We need a fixed guard tube for the leads that rise through a robot's swivel axis, 400 a year. Heights count upward from the underside of the base's deck.

- The deck is 20 mm thick and has a 62 H7 bore on the axis. An O-ring groove in its underside spans 65 to 71 mm diameter and must be covered.
- Below the deck, screw heads leave a circle of 120 mm free.
- A reducer sleeve with a 64 mm bore spins round the tube at up to 1,200 rpm, from 36 to 112 mm.
- A 60 mm lip seal, fixed in the turret, runs on the tube from 126 to 134 mm at up to 33 rpm. It holds gear grease back. The turret is lowered over the tube with this seal in place.
- The leads lie in a plastic liner that needs a 54 mm bore.
- The liner hangs by a 2 mm flange on the tube's top, and the leads' rubber clamp in the turret begins at 149 mm. So the tube may stand no higher than 147 mm.

Seal and liner settle the two main diameters: 60 mm outside and 54 mm inside, a 3 mm wall. That leaves 2 mm all round to the spinning sleeve.

I turn the tube from C45 hollow bar and blacken it. The lip slides at only π × 0.06 × 33 / 60 = 0.1 m/s, so the track isn't hardened. But turning leaves a fine spiral that would carry grease out under the lip, so before blackening the track is plunge-ground from 124 to 136 mm, to Ra 0.2 to 0.8 µm.

A 96 mm flange, 6 mm thick, lies against the deck from below. It covers the O-ring and stays inside the ring of screw heads. Four M5 screws on an 82 mm circle hold it. Above it, a spigot of 61.97 mm, 12 mm long, centres the tube in the deck's bore and then steps down to 60 mm.

The tube ends at 145 mm, 11 mm above the seal. Its top has a chamfer 2 mm long and 1 mm deep, so it starts at 58 mm. That is 2 mm too wide to open the lip safely: a 60 mm seal wants a lead-in from about 56 mm, or the lip can catch and fold as the turret comes down. A chamfer 2 mm deep would leave a rim of only 3 − 2 − 0.8 = 0.2 mm beside the bore's own chamfer. So the turret is lowered over a smooth fitting cone that stands in the tube's bore, 58 mm at its foot, 50 mm at its tip and 15 mm tall, and is then lifted out from above. The sleeve lets the turret hang up to 2 mm aside on its way down; the cone's tip is (60 − 50) / 2 = 5 mm smaller all round than the track, so it still enters the lip. One cone serves every robot. Both ends of the bore are chamfered too.

CAD program (FreeCAD, mm):

```python
"""Cable tube."""

import math
import FreeCAD as App
import Part
from FreeCAD import Vector

FIT = 0.03
CLEARANCE = {3: 3.4, 4: 4.5, 5: 5.5, 6: 6.6, 8: 9, 10: 11, 12: 13.5}


def polar(r, degrees):
    return r * math.cos(math.radians(degrees)), r * math.sin(math.radians(degrees))


def steps(count, start):
    return [start + 360 * k / count for k in range(count)]


def turned(profile):
    """A half section (radius, z), revolved."""
    points = [Vector(r, 0, z) for r, z in profile]
    face = Part.Face(Part.makePolygon(points + points[:1]))
    return face.revolve(Vector(0, 0, 0), Vector(0, 0, 1), 360)


J1_SEAL = (60, 80, 8)
DECK_UNDER = 119
TUBE_D, TUBE_BORE, TUBE_FLANGE, TUBE_TOP = J1_SEAL[0], 54, 96, 264
SCREW_SIZE, SCREW_CIRCLE, SCREW_GRIP = 5, 82, 6
# The seal's track, from z = 124 to 136, is plunge-ground to Ra 0.2 to 0.8 before blackening. The turret is lowered over a fitting cone that stands in the bore
TUBE_PROFILE = [(TUBE_BORE / 2 + 2, -SCREW_GRIP), (TUBE_FLANGE / 2, -SCREW_GRIP), (TUBE_FLANGE / 2, 0), (TUBE_D / 2 + 1 - FIT / 2, 0), (TUBE_D / 2 + 1 - FIT / 2, 12), (TUBE_D / 2, 14),
                (TUBE_D / 2, TUBE_TOP - DECK_UNDER - 2), (TUBE_D / 2 - 1, TUBE_TOP - DECK_UNDER), (TUBE_BORE / 2 + 0.8, TUBE_TOP - DECK_UNDER), (TUBE_BORE / 2, TUBE_TOP - DECK_UNDER - 0.8),
                (TUBE_BORE / 2, 2 - SCREW_GRIP)]

tube = turned(TUBE_PROFILE)
for angle in steps(4, 45):
    x, y = polar(SCREW_CIRCLE / 2, angle)
    tube = tube.cut(Part.makeCylinder(CLEARANCE[SCREW_SIZE] / 2, SCREW_GRIP + 0.5, Vector(x, y, -SCREW_GRIP)))

result = tube
Part.show(result)
```
